The sloping rear floor of a space telescope's housing faces the warm ring below it. Cover it so that it takes up less radiated heat.

- The floor is 560 mm wide between the side walls and 453 mm long, measured from its rear edge. It is flat, with open pockets between ribs.
- Another cover comes from the front and takes the last 51 mm; the two must not overlap.
- Mirror adjusters are reached through this floor after tests. Their screw heads lie at or below its surface, and the cover must come off and go back without tools.
- Nothing may shed fibres or hang loose at 15 g.
- Vacuum, about 80 K on the floor's side.
- One a year.

Heat arrives here by radiation, so a thin reflecting layer does the work and no thickness of padding is needed. I use aluminised cloth, 1 mm thick, cut flat by laser in one piece.

It is 560 mm wide, the full floor. It starts 4 mm from the rear edge and ends 56 mm short of the front one, which leaves about 5 mm to the other blanket. The corners have a 10 mm radius, so there is no sharp tip for the tape to peel from.

There are no access holes for the adjusters. Their heads do not stand out, so the cloth lies flat over them, and it is held to the ribs by transfer tape and peeled back when a mirror is corrected. One layer stops less heat than a stack would; a cold test must show whether it is enough.

Taped to the ribs, a cloth without vents would shut air into pockets of about 60 x 64 mm, 17 mm deep. In the climb to vacuum that air could push on the cloth with up to 60 x 64 x 0.1 = 380 N at each pocket, and peel it off. The wells round the three adjusters' heads, 42 mm across, would be shut in the same way, with up to 0.785 x 42 x 42 x 0.1 = 140 N at each, and so would the bores over the mirror's two dowels, 7 mm across, with up to 4 N at each. So there is a 2 mm hole over each of the 40 pockets that the cloth shuts, one over each well, beside the screw heads, and one over each bore, all cut by the same laser. The eight pockets along the front edge need none, since they open into the gap between the blankets. The 45 holes take less than 0.1% of the reflecting face.

CAD program (CadQuery, mm):

```python
"""Rear blanket."""

import math
import cadquery as cq

PROFILE = [(-400, 0), (-400, 362), (-195, 486), (0, 524), (420, 524), (420, 170), (0, 0)]
HOUSING_W = 600
WALL_T = 20
WALL_W = HOUSING_W - 2 * WALL_T
BLANKET_T = 1
VENT_D = 2  # these let the air out from under the cloth in the climb
POCKET_VENTS = [(x, y) for x in range(-224, 225, 64) for y in (48, 116, 184, 231, 321)]  # clear of the floor's ribs and bosses
WELL_VENTS = [(-90, 254), (0, 98), (90, 254)]  # beside the adjusters' screw heads
DOWEL_VENTS = [(-135, 191), (135, 191)]

EDGES = list(zip(PROFILE, PROFILE[1:] + PROFILE[:1]))
WALL_L = [math.dist(a, b) for a, b in EDGES]
REAR_FLOOR = 5

y0, y1 = 4, WALL_L[REAR_FLOOR] - 56

blanket = (
    cq.Workplane("XY")
    .moveTo(0, (y0 + y1) / 2)
    .rect(WALL_W, y1 - y0)
    .extrude(BLANKET_T)
    .edges("|Z")
    .fillet(10)
    .faces(">Z")
    .workplane(origin=(0, 0, 0))
    .pushPoints(POCKET_VENTS + WELL_VENTS + DOWEL_VENTS)
    .hole(VENT_D)
)

result = blanket
```
